- Visible cover on the right of a spraying drone. It fills the gap between the canopy, the deck and the liquid tank.
- Datum: aircraft centre on the ground; x left, y aft, z up, mm.
- Deck top at z = 278, with M4 threads at (−128, −262) and (−126, −135), screwed from above.
- Bolt heads on the deck, 8.5 mm across and 5 mm high, at (−152, −205) and (−119, −248).
- Canopy edge, as (y, z): (−272, 281), (−270, 309), (−224, 324), (−238, 345), (−192, 356). Leave a small gap along the steps; it may widen toward the rear.
- Tank: its flank runs from (−122, −186) to (−153, −38), its floor is at z = 286, and it lifts straight up past this part.
- Only knocks from hands and the tank.
- Full sun, pesticide mist, washing.
- 6,000 a year.

Sun is the main enemy of a black outside cover, so the material is ASA, which keeps its colour and toughness outdoors. The shape is a thin shell with a stepped outline, which suits injection moulding.

The front edge repeats the canopy's steps, 0.6 to 2.5 mm inside them; toward the rear of the top edge the gap opens to about 7 mm. The lower edge stays about 5 mm above the deck, to clear the bolt head under it. The face stands at x = −151 at deck height and leans inward 9° as it rises. The shell is only about 6 mm deep, so the tank's flank still passes behind it. Walls are 2 mm, and the rim slopes 14°, which also frees it from the mould. The face carries a raised panel and a small dimple.

Two feet, 16 mm wide and 5.4 mm thick, reach inward along the deck to the threads. The rear one lies under the tank's floor, with room for a low screw head. An upright block, 11 mm wide and 7 mm deep, joins each foot to the shell. From each block three ribs run up the back of the face to the shell's upper edge. They are 6 mm deep for about the first 20 mm, where they stay over 4 mm clear of the tank's flank, and then level with the rim. They are 1.2 mm thick, 60% of the wall, so that they hardly mark the face. The 4.5 mm screw holes are drilled after moulding, as they run across the mould's pull.

A knock sets the size of the feet. A push of 50 N at the top edge, 70 mm above them, puts 50 × 70 / 2 = 1750 N mm into each foot. With feet of 12 × 2.7 mm the section modulus would be 12 × 2.7² / 6 = 14.6 mm³ and the stress 120 MPa, and ASA yields near 45 MPa. The draft of these feet leaves 15.6 × 5 mm at the screw; across its hole the modulus is (15.6 − 4.5) × 5² / 6 = 46 mm³, so they see 38 MPa. The face needs the ribs just as much. Where it leaves the block, 63 mm below the push, it carries 50 × 63 / 2 = 1575 N mm. A 16 mm strip of the 2 mm wall has a modulus of only 10.7 mm³ and would see about 150 MPa; with the ribs it has about 53 mm³ and sees 30 MPa. The screws are M4 × 10, and their low heads end at z = 285.4, 0.6 mm under the tank's floor.

CAD program (CadQuery, mm):

```python
"""Right trim."""

import math
import cadquery as cq

TRIM = [(-270, 284), (-268, 308), (-222, 323), (-236, 344), (-180, 351), (-108, 308), (-102, 284)]  # y, z
TRIM_PANEL = [(-216, 325), (-227, 340), (-181, 346), (-113, 305), (-111, 296), (-160, 296), (-176, 314)]
TRIM_X, TRIM_LEAN, TRIM_DIMPLE = 151, 9, (-203, 335)
PLATE = 3
TOP_DECK = 275
OVER = TOP_DECK + PLATE
TRIM_SCREWS = [(128, -262), (126, -135)]


def inset(points, by):
    """A polygon with every side moved inward."""
    ring = [cq.Vector(*p) for p in points]
    sides = list(zip(ring, ring[1:] + ring[:1]))
    turn = math.copysign(1, sum(a.cross(b).z for a, b in sides))
    normals = [cq.Vector(0, 0, turn).cross(b - a).normalized() for a, b in sides]
    moved = [p + (m + n) * (by / (1 + m.dot(n))) for p, m, n in zip(ring, normals[-1:] + normals, normals)]
    return [(p.x, p.y) for p in moved]


def outline(points, z, r):
    """A closed wire through the points at height z, with corners of radius r."""
    wire = cq.Wire.makePolygon([cq.Vector(x, y, z) for x, y in points], close=True)
    return wire.fillet2D(r, wire.Vertices())


def prism(points, z0, z1, r, draft):
    """A polygon on the trim's face, from z0 to z1; draft narrows it on the way."""
    lean = abs(z1 - z0) * math.tan(math.radians(draft))
    solid = cq.Solid.makeLoft([outline(points, z0, r), outline(inset(points, lean), z1, r)], True)
    return cq.Workplane(obj=solid.moved(cq.Location(TRIM_FACE)))


def pad(on, w, l, z0, z1, at, draft):
    """A rectangular boss; draft narrows it toward z1."""
    lean = abs(z1 - z0) * math.tan(math.radians(draft))
    return (
        cq.Workplane(on)
        .workplane(offset=z0)
        .center(*at)
        .rect(w, l)
        .workplane(offset=z1 - z0)
        .rect(w - 2 * lean, l - 2 * lean)
        .loft(ruled=True)
    )


def laid_on_face(points):
    """Points (y, z) carried along x onto the trim's face, in that plane's own coordinates."""
    return [(y, (z - OVER) / math.cos(math.radians(TRIM_LEAN))) for y, z in points]


TRIM_FACE = cq.Plane(
    origin=(TRIM_X, 0, OVER),
    xDir=(0, 1, 0),
    normal=(math.cos(math.radians(TRIM_LEAN)), 0, math.sin(math.radians(TRIM_LEAN))),
)
TRIM_DEPTH = 6


def trim_body(wall=0):
    body = prism(inset(laid_on_face(TRIM), wall), -TRIM_DEPTH - wall / 5, -wall, 2, 14)
    panel = prism(inset(laid_on_face(TRIM_PANEL), wall), -wall, 3 - wall, 2, 25)
    return body.union(panel)


def trim_rib(y):
    """Runs from a foot's block up the back of the face, rooted in the middle of the walls; deeper near the foot."""
    root = cq.Workplane(TRIM_FACE).workplane(offset=-8).center(y, 17.75).rect(4, 20.5).extrude(3)
    return trim_body(1).union(root).intersect(pad(TRIM_FACE, 1.3, 60, 4, -9, (y, 30), 0.5))


def make_left_trim():
    trim = trim_body().cut(trim_body(2))
    for x, y in TRIM_SCREWS:  # feet, sized for a knock of 50 N at the top edge
        trim = trim.union(pad("YZ", 16, 5.4, TRIM_X - 6.5, x - 6, (y, OVER + 2.7), 0.55))
        trim = trim.union(pad("YZ", 11, 7, TRIM_X - 3, TRIM_X - 10, (y + 2, OVER + 4.5), 0.5))
        for k in (0, 3, 6):  # clear of the front rim
            trim = trim.union(trim_rib(y + k))

    dimple_x, dimple_y = laid_on_face([TRIM_DIMPLE])[0]
    depth = 0.7
    dimple = cq.Solid.makeCone(
        4.5 / 2,
        4.5 / 2 - depth * math.tan(math.radians(25)),
        depth,
        cq.Vector(dimple_x, dimple_y, 3),
        cq.Vector(0, 0, -1),
    ).moved(cq.Location(TRIM_FACE))
    trim = trim.cut(cq.Workplane(obj=dimple))

    screws = cq.Workplane("XY", origin=(0, 0, OVER)).pushPoints(TRIM_SCREWS).circle(4.5 / 2).extrude(6)
    return trim.cut(screws)


result = make_left_trim().mirror("YZ")
```
